- Clamps the thin cup of a robot's gear to the output flange. One is needed on each side of the cup's boss: 800 a year.
- Datum: the gear axis.
- Cup boss: 23 across, 3 thick, 11 mm bore, six holes for M3 on a 17 circle. Outside the boss the cup's floor is thin, flexes, and may not be touched.
- Front place: 2.4 mm between a 0.1 mm friction shim on the boss and a second one on the output flange, both 23 across. Round the flange's shim, and level with its face, lies the inner ring of a bearing. That ring is 25 to 30.2 across and must be pressed as well. An 11 mm pilot passes through.
- Rear place: inside the cup, 33.8 across, under the screw heads. The next moving part is 11 mm away, and the heads take 3.
- Load: 23 N·m peak, passed on by friction between clamped faces, in grease.

Clamping force is all that carries the torque, so both pieces are C45 steel, with flat turned faces that the screw heads do not dent.

The front place sets the thickness at 2.4 mm. The outside diameter is 29 mm. That covers the bearing's inner ring from 25 mm outward, about 2 mm on each side, and stays clear of its outer ring. The same disc fits inside the cup with 2 mm to spare all round and spreads the load of the heads over the boss, so one piece serves both places.

It overhangs the boss by 3 mm, but the cup's floor lies lower there and is not touched. The bore is 11.2 mm, free of the pilot. The six 3.4 mm holes are drilled in a jig, and the outer edges are chamfered.

CAD program (CadQuery, mm):

```python
"""J6 spacer. Z is the gear axis; the disc is drawn in its front place, from z = 59.6 to 62, with the cup's boss below it."""

import cadquery as cq

LEAD = 0.5
CLEAR = {3: 3.4, 4: 4.5, 5: 5.5, 6: 6.6, 10: 11}
FRICTION_SHIM = 0.1


class C14:
    """Sizes of a strain wave component set. In this program the cup stands above its circular spline, with the boss at the top."""
    width = 6
    cup = 18.5
    boss_pcd = 17


CUP_BORE, CUP_SCREWS = 11, 6
J6_MOTOR = 26
J6_ADAPTER = 9
J6_SEAT = J6_MOTOR + J6_ADAPTER + C14.width
J6_BEARING = 62

J6_BOSS = J6_SEAT + C14.cup
J6_SPACER_BACK = J6_BOSS + FRICTION_SHIM

result = (
    cq.Workplane("XY", origin=(0, 0, J6_SPACER_BACK))
    .circle(14.5)
    .extrude(J6_BEARING - J6_SPACER_BACK)
    .faces("<Z").edges().chamfer(LEAD)
    .faces(">Z").edges().chamfer(0.3)
    .faces(">Z").workplane(origin=(0, 0, J6_BEARING))
    .hole(CUP_BORE + 0.2)
    # screws
    .polarArray(C14.boss_pcd / 2, 0, 360, CUP_SCREWS)
    .hole(CLEAR[3])
)
```
